Most joints of a 1.7 kg walking robot need a link that holds a servo's output on both sides and passes its torque to the next bracket. On the servo's shaft are two discs of 20 mm, their outer faces 50 apart, each with four M2 threads on a circle of 14 and a centre screw sunk in a recess of 7.6; one disc drives with up to 1.47 N m and the other only idles. The next bracket presents a flat face square to the link, 23.5 from the shaft and centred between the discs, with four M2 holes on a circle of 14, whose screws may reach to 19 from the shaft. The servo's case reaches 10 to either side and 30.5 back from the shaft, and swings up to 105 degrees each way from pointing straight away from that face. Ten go into a robot, so 5,000 a year, all in the robot's bright colour.

Because one disc only idles, the full 1.47 N m goes down one leg and twists the web on its way to the middle. In a web 21 wide and 1.5 thick that makes about 3.13 x 1470 / (21 x 1.5²) = 97 MPa in shear. 5052-H32 yields near 110; a 1.2 mm web would see about 150 and fail. At the first screw hole the margin is gone unless the clamped neighbour helps, so a stall test is due.

The piece is a laser-cut strip with two bends. Inside it measures 50.4, since a powder coat takes 0.12 and the brake scatters; the screws pull the legs onto the discs.

Leg ends are round, at 10.5 about the shaft, so they sweep little room. At 105 degrees the case's corner, taken as sharp, reaches 17.6 toward the web, and the screws end at 19, so it swings free by at least 1.4. Legs and web share one hole pattern: 8 in the middle for the centre screw, two holes of 2.3 that locate, and two of 2.4.

CAD program (FreeCAD, mm):

```python
"""Yoke."""

import FreeCAD as App
import Part
from FreeCAD import Vector

T = 1.5
M2_HOLE = 2.4
M2_FIT = 2.3  # ISO 273 fine once it is coated: two screws in such holes locate and clock a joint, and their shanks back up its clamping
FORK_PLAY = 0.4  # a fork is this much wider than what it straddles, for 0.12 of coat and the brake's scatter; its screws draw the legs in
CENTRE_HOLE = 8  # passes the horn's centre screw
PITCH = 7  # screw circle of 14 on horn and idler
DIAMOND = [(PITCH, 0), (0, PITCH), (-PITCH, 0), (0, -PITCH)]
DISC = 25  # middle plane to the outer face of horn or idler
YOKE_W = 21
YOKE = 23.5  # axis to the outside of the web
FORK = DISC + FORK_PLAY / 2


def bent_section(outside, t=T, inner=None):
    """Section of a bent sheet, from the corners of its outer face, which turn left."""
    outer = (inner or t) + t
    points = [Vector(x, 0, z) for x, z in outside]
    along = [(b - a).normalize() for a, b in zip(points, points[1:])]
    normals = [Vector(-d.z, 0, d.x) for d in along]
    sides = []
    for radius in (outer, outer - t):
        side = []
        here = points[0] + normals[0] * (outer - radius)
        for corner, m, n in zip(points[1:], normals, normals[1:]):
            centre = corner + (m + n) * (outer / (1 + m.dot(n)))
            start, middle, end = [centre - v * radius for v in (m, (m + n).normalize(), n)]
            side.append(Part.LineSegment(here, start).toShape())
            side.append(Part.Arc(start, middle, end).toShape())
            here = end
        side.append(Part.LineSegment(here, points[-1] + normals[-1] * (outer - radius)).toShape())
        sides.append(side)
    first, last = [Part.LineSegment(points[end], points[end] + normals[end] * t).toShape() for end in (0, -1)]
    return Part.Face(Part.Wire(sides[0] + [last] + sides[1][::-1] + [first]))


def screw_circle(depth):
    """The holes round a horn's centre; the two on y locate the piece."""
    holes = [Part.makeCylinder(CENTRE_HOLE / 2, depth)]
    for x, y in DIAMOND:
        holes.append(Part.makeCylinder((M2_FIT if y else M2_HOLE) / 2, depth, Vector(x, y, 0)))
    return Part.makeCompound(holes)


centre = 0
half = FORK
web = YOKE
pattern = 0
turn = 0

tip = centre - YOKE_W / 2
section = bent_section([(tip, -half - T), (web, -half - T), (web, half + T), (tip, half + T)])
channel = section.translated(Vector(0, -YOKE_W / 2, 0)).extrude(Vector(0, YOKE_W, 0))

bottom = -half - T
height = 2 * (half + T)
a = Vector(centre, -YOKE_W / 2, bottom)
b = Vector(centre + web, -YOKE_W / 2, bottom)
c = Vector(centre + web, YOKE_W / 2, bottom)
d = Vector(centre, YOKE_W / 2, bottom)
outline = Part.Wire([
    Part.LineSegment(a, b).toShape(),
    Part.LineSegment(b, c).toShape(),
    Part.LineSegment(c, d).toShape(),
    Part.Arc(d, Vector(tip, 0, bottom), a).toShape(),
])
channel = channel.common(Part.Face(outline).extrude(Vector(0, 0, height)))
channel = channel.cut(screw_circle(height).translated(Vector(centre, 0, bottom)))

web_holes = screw_circle(T)
web_holes.Placement = App.Placement(
    Vector(web - T, 0, pattern),
    App.Rotation(Vector(1, 1, 1), 120) * App.Rotation(Vector(0, 0, 1), turn),
)
channel = channel.cut(web_holes)

result = channel.removeSplitter()
Part.show(result)
```
